- Needed: 1,500 a year, to close the service window of a belt case on a robot's elbow.
- Datum: axis of the hollow shaft behind the window; x toward the belt's motor.
- Window: x −32 to 50, y ±30, corners of 24 mm radius, in a flat machined face that ends at x −40.4 and, as far as x 8, at y ±37.4; from there it widens toward the motor.
- Threads: M4, 9 deep, at x −33, y ±29 and at x 32, y ±37.
- Between them lies a 1 mm nitrile gasket, squeezed to 0.85.
- Motor plate: beside the window on the same face; its edge comes as near as x 58 when the belt is slackened.
- Cables leave the hollow shaft on the datum axis through a bought grommet, made for a 25 mm hole in a 3 mm wall.
- Dust and spatter, IP54. Taken off to check the belt.

The lid is flat, so it is laser cut from sheet and powder coated. 5052 doesn't rust where the coat is scratched. The grommet sets the thickness at 3 mm.

That is too limp for the solid gasket. To squeeze it by 0.15 mm takes at least 4 N per mm of land, and several times that where dry faces grip the rubber. At the motor's end, with 74 mm between the screws, even 4 N would bow the 25 mm of lid beyond them by 0.4 mm. It would hardly be pressed there, and IP54 couldn't be counted on. So the gasket's designer is asked for closed-cell nitrile sponge instead, 1.5 mm thick, with 9 mm holes. Each holds an M4 washer, 0.8 mm thick, on which the lid stops. Sponge takes about 1 N per mm, so the lid bows by 0.1 mm of the 0.7 mm squeeze. The 0.6 mm that is left is 40% of the sponge's thickness, and about 25% is enough to keep out dust and splashes. Between washers and window at least 3 mm of sponge remain.

The outline runs from x −40 to 57. It ends just inside the case's edge at x −40.4 and 1 mm short of the motor plate at its nearest, so the lid comes off whatever the belt's tension. This leaves a sealing land of 7 mm at the motor's end and 8 mm at the other.

The sides widen toward the motor, to y ±43, to take the outer pair of screws. Between x −29 and 24 they overhang the narrower case by up to 3.4 mm, but 7.4 mm of land remain on it beside the window. The holes are 4.5 mm. M4 × 10 screws then have 6 mm of thread in the case.

The 25 mm grommet hole is centred on the hollow shaft, so the cables run out straight.

CAD program (CadQuery, mm):

```python
"""J4 belt lid."""

import math
import cadquery as cq

CLEAR = {2.5: 2.9, 3: 3.4, 4: 4.5, 5: 5.5, 6: 6.6, 8: 9, 10: 11, 12: 13.5, 16: 18}


def polar(radius, degrees, about=(0, 0)):
    return about[0] + radius * math.cos(math.radians(degrees)), about[1] + radius * math.sin(math.radians(degrees))


def paired(*spots):
    return [(u, side * v) for u, v in spots for side in (1, -1)]


STOP_WASHER = (9, 0.8)  # the washer round each screw, on which the lid stops: diameter, thickness
GROMMET = (25, 3, 31, 2.5, 6)  # hole, wall, lip diameter and height, bore. It grips the wrist leads, which are set in sealant there
BELT_CASE_DEPTH = 21
BELT_LID_HOLES = paired((-33, 29), (32, 37))
# Outlines are lists of circles (u, v, radius), anticlockwise
BELT_LID_OUTLINE = [(-33, 30, 7), (-33, -30, 7), (32, -37, 6), (51, -37, 6), (51, 37, 6), (32, 37, 6)]


def tangents(circles):
    """For each circle of an outline: where the outline meets it, the middle of its arc, and where it leaves."""
    normals = []
    for (u, v, r), (p, q, s) in zip(circles, circles[1:] + circles[:1]):
        normals.append(math.degrees(math.atan2(q - v, p - u) - math.acos((r - s) / math.hypot(p - u, q - v))))
    arcs = []
    for k, (u, v, r) in enumerate(circles):
        turn = (normals[k] - normals[k - 1]) % 360
        arcs.append([polar(r, normals[k - 1] + turn * part, (u, v)) for part in (0, 0.5, 1)])
    return arcs


def outline(circles, z=0):
    """The closed line that runs round a list of circles."""
    arcs = tangents(circles)
    line = cq.Workplane("XY", origin=(0, 0, z)).moveTo(*arcs[-1][2])
    for a, middle, b in arcs:
        line = line.lineTo(*a).threePointArc(middle, b)
    return line.close()


result = (
    outline(BELT_LID_OUTLINE, BELT_CASE_DEPTH + STOP_WASHER[1])
    .extrude(GROMMET[1])
    .faces(">Z").workplane(origin=(0, 0, 0))
    .pushPoints(BELT_LID_HOLES)
    .hole(CLEAR[4])
    .faces(">Z").workplane(origin=(0, 0, 0))
    .hole(GROMMET[0])
)
```
